In an armless rocking chair, this piece ties the right back post to the side of the seat. Datum is the post's front outer edge, level with the seat's top. The post's outer side is flat and 35 mm deep; its front edge has curved back by about 7 mm at 108 mm up. The seat's edge is 22 mm thick, and from 63 to 144 mm ahead of the post it has a flat that runs outward by 5 degrees going forward. Carried back, this flat would meet the plane of the post's outer side 1 mm ahead of the datum. Between the flat and the post, the seat's edge stands 5 mm outside the post. A sitter leaning back turns the post about a point 17 mm behind the datum and 11 mm below it, with 86 N m. The sitter's elbows need everything higher than 150 mm above the seat kept free, and the piece may stand out up to 50 mm from the post. It is in plain view on a Victorian-style chair. The shop needs 300 a year, and as many mirrored.

To hold 86 N m with little force, the brace should pass far from the turning point. It runs from the seat's edge, 110 mm ahead of the post, to 108 mm up the post. Its line is then 83 mm from that point and it pulls with 1,040 N. It ends 124 mm above the seat.

It is routed from 17 mm maple with the grain along the chord. The upper edge is hollowed to a radius of 122 mm, which leaves a waist about 22 mm deep. The pull passes 12 mm beside the waist's middle, and tension and bending together give about 12 MPa. The glue faces are on the inner side, so the pull also passes 7 mm inside the middle of the thickness. If the joints give enough to let the brace bend that way too, this adds 7 MPa; the 19 MPa is still under a fifth of hard maple's bending strength.

Scrolls of 16 mm radius give each end a broad glue face. The inner side has two flats, 5 degrees apart, one for seat and one for post. A 4.5 mm screw at each end clamps the glue, its head sunk under a 10 mm plug hole. Two shallow flutes follow the hollow edge.

The part in CadQuery (millimetres):

```python
"""Right brace, as seen from in front of the chair.

x runs outward from the seat's flat, y back along it, and z up from the floor, which is 360 mm below the seat's top.
The origin is 1 mm ahead of the post's front edge, in the plane of its outer side.
"""

from math import atan2, cos, hypot, pi, sin

import cadquery as cq

EASE = 2  # radius of eased edges
SCREW_D = 4.5
CLEARANCE = 0.5
BUTTON_D = 10
BUTTON_SUNK = 4
SEAT_H = 360
SEAT_T = 22
SEAT_Z = SEAT_H - SEAT_T
BRACE_T, BRACE_ANGLE, SCROLL_R, NOOK_R = 17, 5, 16, 3.5
BRACE_R, BELLY_R = 122, 600  # of the grooved edge and the lower edge
SCROLLS = ((-110, SEAT_Z + SEAT_T / 2), (31, 468))
SWEEP = ((-108, 375), (-5, 468))  # ends of the grooved edge
FLUTE_D, FLUTE_DEEP, FLUTE_PITCH = 3.175, 1.2, 5.8  # an eighth-inch ball cutter


def spread(count, pitch):
    return [(k - (count - 1) / 2) * pitch for k in range(count)]


def direction(start, end):
    return atan2(end[1] - start[1], end[0] - start[0])


def on_scroll(centre, angle):
    return (centre[0] + SCROLL_R * cos(angle), centre[1] + SCROLL_R * sin(angle))


def brace_blank():
    low, high = SCROLLS
    along = direction(low, high)
    turn = hypot(high[0] - low[0], high[1] - low[1]) / 2 / BELLY_R
    # angles around each scroll, from the nook to the lower edge
    low_nook, low_under = direction(low, SWEEP[0]), along - turn + 1.5 * pi
    high_nook, high_under = direction(high, SWEEP[1]), along + turn - pi / 2
    nooks = (on_scroll(low, low_nook), on_scroll(high, high_nook))
    blank = (
        cq.Workplane("YZ")
        .moveTo(*SWEEP[0])
        .radiusArc(SWEEP[1], -BRACE_R)
        .lineTo(*nooks[1])
        .threePointArc(on_scroll(high, (high_nook + high_under) / 2), on_scroll(high, high_under))
        .radiusArc(on_scroll(low, low_under), BELLY_R)
        .threePointArc(on_scroll(low, (low_nook + low_under) / 2), nooks[0])
        .close()
        .extrude(BRACE_T)
    )
    corners = [cq.selectors.NearestToPointSelector((BRACE_T / 2, y, z)) for y, z in nooks]
    return blank.edges(corners[0] + corners[1]).fillet(NOOK_R)


def is_sweep(edge):
    return edge.geomType() == "CIRCLE" and round(edge.radius()) == BRACE_R


FLUTE_X = [BRACE_T / 2 + x for x in spread(2, FLUTE_PITCH)]


def make_right_brace():
    brace = brace_blank()
    swept = brace.faces("<X").edges().filter(is_sweep)
    centre = swept.val().arcCenter()
    brace = brace.faces(">X").edges().add(swept).fillet(EASE)

    flutes = (
        cq.Workplane("XY", origin=(0, centre.y, centre.z))
        .pushPoints([(x, -(BRACE_R + FLUTE_DEEP - FLUTE_D / 2)) for x in FLUTE_X])
        .circle(FLUTE_D / 2)
        .revolve(360, (0, 0, 0), (1, 0, 0))
    )
    brace = brace.cut(flutes)

    # the flat that lies on the post
    post = (
        cq.Workplane("XY")
        .box(2 * BRACE_T, 400, 1000)
        .translate((-BRACE_T, 0, 0))
        .rotate((0, 0, 0), (0, 0, 1), -BRACE_ANGLE)
    )
    brace = brace.cut(post)

    return (
        brace.copyWorkplane(cq.Workplane("YZ", origin=(BRACE_T, 0, 0)))
        .pushPoints(SCROLLS)
        .hole(BUTTON_D, BUTTON_SUNK)
        .copyWorkplane(cq.Workplane("YZ", origin=(BRACE_T - BUTTON_SUNK, 0, 0)))
        .pushPoints(SCROLLS)
        .cskHole(SCREW_D + CLEARANCE, 2 * SCREW_D, 90)
    )


result = make_right_brace()
```
